- Front half of a two-part holder that fixes a drone's battery plug beside a landing strut.
- Datum: strut axis; z forward, x toward the plug, y along the strut.
- Strut: 20 mm tube.
- Plug: body 18 x 36 mm, centred at x = 24, its mouth at z = 17. A rim 22 x 40 mm and 3 mm thick has its front face at z = 11.5.
- Rear half: meets this one at z = 0 and takes 2.9 x 16 mm tapping screws, with heads 5.5 mm wide, at (-15.5, 0), (19, 25.5) and (19, -25.5). Its 4 mm peg sits in a hole in the strut and keeps the holder from turning.
- Load: a hand's pull on the plug, up to 100 N, at every battery change.
- The plug carries 316 A for seconds and can get hot.
- 1,500 a year; outdoors.

Hot contacts call for a flame-retardant plastic, and clamping calls for a stiff one: PA6-GF30 V0, injection moulded with walls of 2.5 mm.

The front wall lies from z = 11.5 to 14, directly before the plug's rim. Its window is 18.4 x 36.4 mm, so the body passes and 1.8 mm of rim is caught all round. A pull of 100 N spreads over about 210 mm², less than 0.5 MPa. The plug's mouth stands 3 mm proud, so its mate can close fully.

Beside the box, a half-round saddle lies on the strut. The cover stops 0.3 mm short of the meeting plane, so the screws press saddle and strut together before the two halves can touch. One screw sits beyond the strut and two at the ends of the box, where they clear the plug. Bosses 8 mm high carry their heads. The two heads at the box reach in to y = 22.75, and would run 0.1 mm into plain end walls, which stand at y = 22.86 there. So each of these walls has a hollow round the screw's axis, from the top of the boss to the front face. It is 6 mm in diameter at the boss, which leaves the head 0.25 mm of room, and widens slightly forward, so that the mould draws; 2.1 mm of wall remains behind it.

The part in OpenSCAD (millimetres):

```openscad
// Plug cover. The front half: the plug looks through its window, and the clamp screws pass through it.

$fn = 96;

DRAFT = 1;
M3_CLEAR = 3.4;
RIB = 2.5;
LEG_D = 20;
HOLDER_L = 46;
HOLDER_X = [-20, 38];
HOLDER_FRONT = 14;
HOLDER_GAP = 0.6;
PLUG_X = 24;
PLUG_W = 18;
PLUG_L = 36;
HOLDER_SCREWS = [[-15.5, 0], [19, -25.5], [19, 25.5]];
HOLDER_BOSS = 8;
eps = 0.01;

gap = HOLDER_GAP / 2;

// A block with rounded corners, its walls leaning in by DRAFT.
module drafted_block(x, y, r, h) {
    hull()
        for (sx = [-1, 1], sy = [-1, 1])
            translate([sx * (x / 2 - r), sy * (y / 2 - r), 0])
                cylinder(h = h, r1 = r, r2 = r - h * tan(DRAFT));
}

// A box for the plug, and a saddle with a flange that screws draw onto the strut.
module plug_holder_half(depth, screw_hole) {
    box_x = HOLDER_X[1] - PLUG_X;
    difference() {
        union() {
            translate([PLUG_X, 0, gap])
                drafted_block(2 * box_x, HOLDER_L, 3, depth - gap);
            translate([HOLDER_X[0], -(HOLDER_L - 6) / 2, gap])
                cube([PLUG_X - HOLDER_X[0], HOLDER_L - 6, RIB]);
            rotate([90, 0, 0])
                linear_extrude(HOLDER_L - 6, center = true)
                    intersection() {
                        circle(LEG_D / 2 + RIB);
                        translate([-LEG_D, gap])
                            square([2 * LEG_D, LEG_D]);
                    }
            for (p = HOLDER_SCREWS)
                translate([p[0], p[1], gap])
                    cylinder(h = HOLDER_BOSS, r1 = 3.8, r2 = 3.65);
        }
        translate([PLUG_X, 0, gap - eps])
            drafted_block(2 * (box_x - RIB), HOLDER_L - 2 * RIB, 1, depth - gap - RIB + eps);
        rotate([90, 0, 0])
            cylinder(h = 2 * HOLDER_L, d = LEG_D, center = true);
        for (p = HOLDER_SCREWS)
            translate(p)
                cylinder(h = 30, d = screw_hole, center = true);
    }
}

difference() {
    plug_holder_half(HOLDER_FRONT, M3_CLEAR);
    translate([PLUG_X, 0, HOLDER_FRONT - RIB - eps])
        linear_extrude(RIB + 2 * eps)
            offset(r = 3)
                square([PLUG_W + 0.4 - 6, PLUG_L + 0.4 - 6], center = true);
    // hollows in the box's end walls for the screws' heads
    for (i = [1, 2])
        translate([HOLDER_SCREWS[i][0], HOLDER_SCREWS[i][1], gap + HOLDER_BOSS])
            cylinder(h = HOLDER_BOSS, r1 = 3, r2 = 3.15);
}
```
